Air blows pellets through a hose to a tilting print head. There a small hopper must catch them and let them slide into the extruder. Datum: the lower edge of the extruder block's back face, at its middle; right is as seen from the front.

- Chute mouth in that face: 28 mm wide, 22 mm deep square to its slope of 50°, with corners of 5.5 mm radius, floor at height 28.
- Threads M5 in the face: 7 mm left and 11 mm right, height 8.
- Water fittings, 12 mm across flats, stand at 30 mm either side, height 24.
- Hose elbow M20x1.5: on the right, 21 mm behind the face, height 91.
- A vented lid on the left, with a level sensor; M3 screws.
- Use: 1.6 kg/h; hold at least half a minute's supply.
- No ledges. The head leans up to 60°, which steepens the chute.
- Room: 120 mm high, 80 mm deep.
- 12 a year.

I carry the chute's 50° slope on as the hopper's whole floor, which makes it a wedge without a flat spot. The inside stays 28 mm wide, the same as the mouth. But the mouth has round corners, and behind a plain square outlet each would leave a ledge up to 5.5 mm wide, where pellets can stop. So a ramp in each corner of the outlet leads them inward over the last 10 mm. At the face it covers the whole ledge, and pellets can only drop off it into the wider mouth. The upper two corners need it as well: at 60° of lean the chute tips 20° past upright, and pellets run along its roof. The ramps' faces fall at 59° or more, and the lines where they meet the floor at 41°.

With one side left open for the lid, room and chute are a single pocket, milled from that side in 6061. Its corners have a 5.5 mm radius. Only the two ramps beside the lid are undercut from there: a ball cutter shapes them through the outlet, up the slope and tilted 35° sideways. A mould would not pay at 12 a year, and welded sheet would leave seams for pellets to catch on.

The room holds about 45 cm³, or 27 g of loose pellets at 0.6 g/cm³. At 1.6 kg/h that lasts a minute.

The walls are 8 mm thick, which gives the hose elbow a full thread and the lid's M3 screws a rim. From outside to outside the body is 36 mm wide, and passes between the water fittings. A 10 mm foot below the slope takes the two M5 screws, clear of the pellets.

CAD program (build123d, mm):

```python
"""Pellet chamber. A wedge hopper, open toward its lid on the left; its whole floor is the chute's slope.

x points right, y back and z up; the brief's datum lies at (0, 38, 24).
"""

from build123d import *

RIGHT = Vector(1, 0, 0)
BACK = Vector(0, 1, 0)
LEFT = -RIGHT
FRONT = -BACK
CUT = Mode.SUBTRACT
PITCH = {3: 0.5, 4: 0.7, 5: 0.8, 6: 1, 8: 1.25, 10: 1.5, 12: 1.75, 20: 2.5}
TAP_DRILL = {3: 2.5, 4: 3.3, 5: 4.2, 6: 5, 8: 6.8, 10: 8.5, 12: 10.2, 20: 17.5}
CLEAR = {3: 3.4, 4: 4.5, 5: 5.5, 6: 6.6, 8: 9, 10: 11, 12: 14, 16: 17.5, 20: 22}
CRADLE_W = 76
FEED_H = 46
BARREL_D = 32
CHUTE = (28, 22)
CHUTE_R = 5.5
CHUTE_Z = 26
CHUTE_ANGLE = 50
CHUTE_L = 114
OUTLET_RAMP = (10, 0.5)  # radius at the side wall and at the tip
CHAMBER_WALL, CHAMBER_ZS, CHAMBER_FOOT, CHAMBER_SCREWS, HOSE_AT = 8, (25, 135), 10, [(-7, 32), (11, 32)], (59, 115)
LID_SCREWS = [(42, 131), (73, 131), (49, 59)]
LEVEL_AT = (63, 100)
LEVEL_SCREWS = 42


def facing(point, way):
    """The place at a point whose z axis looks that way."""
    return Plane(origin=point, z_dir=way).location


def row(pitch, count):
    return [(k - (count - 1) / 2) * pitch for k in range(count)]


def on_y(points, y):
    return [(x, y, z) for x, z in points]


def on_x(points, x):
    return [(x, y, z) for y, z in points]


def holes(points, way, d, depth):
    """Holes whose mouths lie at the points and look that way."""
    with Locations(*[facing(p, way) for p in points]):
        Cylinder(d / 2, depth, align=(Align.CENTER, Align.CENTER, Align.MAX), mode=CUT)


def tapped(points, way, m, depth):
    """Blind threads, drilled three pitches deeper."""
    holes(points, way, m, depth)
    holes(points, way, TAP_DRILL[m], depth + 3 * PITCH[m])


LEVEL_HOLES = [(LEVEL_AT[0] + u, LEVEL_AT[1]) for u in row(LEVEL_SCREWS, 2)]


def chamber_wedge(inset):
    """The hopper from the side, so far inside its outer faces."""
    with BuildSketch(mode=Mode.PRIVATE) as wedge:
        with Locations(Location((BARREL_D / 2, CHUTE_Z), CHUTE_ANGLE) * Pos(0, inset - CHAMBER_WALL)):
            Rectangle(CHUTE_L + CHAMBER_WALL - inset, CHUTE_L, align=Align.MIN)
        with Locations((CRADLE_W / 2 + inset, 0)):
            Rectangle(CHUTE_L, CHAMBER_ZS[1] - inset, align=Align.MIN, mode=Mode.INTERSECT)
    return wedge.sketch


def chamber_room():
    """The room for pellets, with the chute that leads out of it."""
    with BuildSketch(mode=Mode.PRIVATE) as room:
        add(chamber_wedge(CHAMBER_WALL))
        with Locations(Location((BARREL_D / 2, CHUTE_Z), CHUTE_ANGLE)):
            Rectangle(CHUTE_L - CHUTE[1], CHUTE[1], align=Align.MIN)
        fillet(room.vertices(), CHUTE_R)
    return room.sketch


side, w = Plane.YZ.offset(-CHUTE[0] / 2), CHUTE[0] + CHAMBER_WALL
slope = BACK.rotate(Axis.X, CHUTE_ANGLE)
mouth_floor = CHUTE_Z + (CRADLE_W - BARREL_D) / 2 * slope.Z / slope.Y
mouth_roof = mouth_floor + CHUTE[1] / slope.Y
with BuildPart() as pocket:
    extrude(side * chamber_room(), CHUTE[0])
    # Leaves a ramp in each corner of the outlet, which covers the mouth's round corner
    with Locations(*[facing((s * CHUTE[0] / 2, CRADLE_W / 2, z), LEFT * s) for s in (-1, 1) for z in (mouth_floor, mouth_roof)]):
        Cone(*OUTLET_RAMP, CHUTE_R, align=(Align.CENTER, Align.CENTER, Align.MIN), mode=CUT)
with BuildPart() as part:
    with BuildSketch(side) as outline:
        add(chamber_wedge(0))
        with Locations((CRADLE_W / 2, CHAMBER_ZS[0])):
            Rectangle(CHAMBER_FOOT, FEED_H, align=Align.MIN)
        fillet(outline.vertices().group_by(Axis.Y)[1], 11)
    extrude(amount=w)
    add(pocket.part, mode=CUT)
    holes(on_x([HOSE_AT], w - CHUTE[0] / 2), RIGHT, 20, CHAMBER_WALL)
    holes(on_y(CHAMBER_SCREWS, CRADLE_W / 2), FRONT, CLEAR[5], CHAMBER_FOOT)
    tapped(on_x(LID_SCREWS + LEVEL_HOLES, -CHUTE[0] / 2), LEFT, 3, 8)

result = part.part
```
